Between the roll reducer of a robot and its forearm sits a plate that closes the reducer's grease room and centres the forearm. Counted forward from the front face of the reducer's turning case (147 mm across, bore 110 mm, six M6 threads on a 132 mm circle and, midway between two of them, a 6 mm dowel on the same circle that reaches into the forearm), the carrier inside ends at −4 mm, a 45 mm hollow input shaft spins at up to 1,200 rpm and ends at 6 mm, and the forearm's face lies at 8 mm, with a 116 mm recess 6 mm deep and a 104 mm hollow behind it. A cable sleeve, 30 mm across with a 47 mm flange, must be held inside the shaft so that it turns with the forearm. The joint passes 174 N m of twist and about 190 N m of standing bending; 400 are needed yearly.

All its fits are round and must share one axis, so this is a turned part. It is squeezed between two large faces and hardly bends, which lets me use 6061 and save weight far out on the arm.

A register of 109.96 mm, 3 mm deep, centres it in the case and stays 1 mm off the carrier. On the other side a pilot 5 mm high centres the forearm. Register and seal seat are cut in one holding.

The seal for the spinning shaft is 60 mm outside and 7 mm wide. Beyond it the bore is 48 mm round the shaft's end, then closes to 30 mm for the sleeve, whose flange takes three M3. An O-ring groove in the rear face lies inside the screw circle, so the screws stay dry.

The forearm's screws pass through 6.6 mm holes. So does the dowel, because the register alone should place the plate.

The part in CadQuery (millimetres):

```python
"""J4 output plate, for the roll joint. It lies along X as in the robot: the front face of the reducer's case is at x = 264, and forward is +X."""

import cadquery as cq

CLEAR = {3: 3.4, 4: 4.5, 5: 5.5, 6: 6.6, 8: 9, 10: 11, 12: 13.5, 14: 15.5}

PLAY = 0.04
LEAD_IN = 0.5
CORD = 2
FACE_GROOVE = (2.5, 1.6)
ROOT = 272
J4_D = 147
J4_CARRIER = 110
J4_PILOT = 116
J4_END = ROOT - 8
J4_REGISTER = 3
J4_FACE_RING = 120
J4_SEAL = (45, 60, 7)
J4_DOWEL = (-66, 0)  # passes clear through the output plate and clocks the forearm
SLEEVE_D = 30
SLEEVE_BOLTS = (3, 39, 3)  # size, pitch circle, count
FLUTES = 6
ROOT_BOLTS = (6, 132, FLUTES)


def j4_output_plate():
    """It shuts the reducer's case over the carrier's screws, and carries the input shaft's front seal, the sleeve and the forearm's pilot."""
    back, face = J4_END - J4_REGISTER, ROOT + 5
    register, rim, pilot = (J4_CARRIER - PLAY) / 2, J4_D / 2, (J4_PILOT - 3 * PLAY) / 2
    seal, relief, bore = J4_SEAL[1] / 2, (J4_SEAL[0] + 3) / 2, SLEEVE_D / 2
    seat, web = back + J4_SEAL[2], ROOT - 1
    c = LEAD_IN

    outside = [
        (back, register - c), (back + c, register), (J4_END, register),
        (J4_END, rim - c), (J4_END + c, rim), (ROOT - c, rim), (ROOT, rim - c),
        (ROOT, pilot), (face - c, pilot), (face, pilot - c),
    ]
    hollow = [
        (back, seal + c), (back + c, seal), (seat, seal),
        (seat, relief + c), (seat + c, relief), (web, relief),
        (web, bore + c), (web + c, bore), (face - c, bore), (face, bore + c),
    ]
    body = cq.Workplane("XY").polyline(outside + hollow[::-1]).close().revolve(360, (0, 0), (1, 0))

    # holes for the forearm's screws and its dowel
    size, circle, count = ROOT_BOLTS
    case_face = cq.Workplane("YZ", origin=(J4_END, 0, 0))
    screws = case_face.polarArray(circle / 2, 30, 360, count).circle(CLEAR[size] / 2).extrude(ROOT - J4_END)
    dowel = case_face.center(*J4_DOWEL).circle(CLEAR[size] / 2).extrude(ROOT - J4_END)

    # tapped holes for the sleeve's screws
    size, circle, count = SLEEVE_BOLTS
    tapped = (
        cq.Workplane("YZ", origin=(face, 0, 0))
        .polarArray(circle / 2, 0, 360, count)
        .circle(size / 2)
        .extrude(web - face)
    )

    # the groove of the O-ring in the face against the reducer's case
    width, depth = FACE_GROOVE
    groove = (
        cq.Workplane("YZ", origin=(J4_END, 0, 0))
        .circle((J4_FACE_RING - CORD + width) / 2)
        .circle((J4_FACE_RING - CORD - width) / 2)
        .extrude(depth)
    )
    return body.cut(screws).cut(dowel).cut(tapped).cut(groove)


result = j4_output_plate()
```
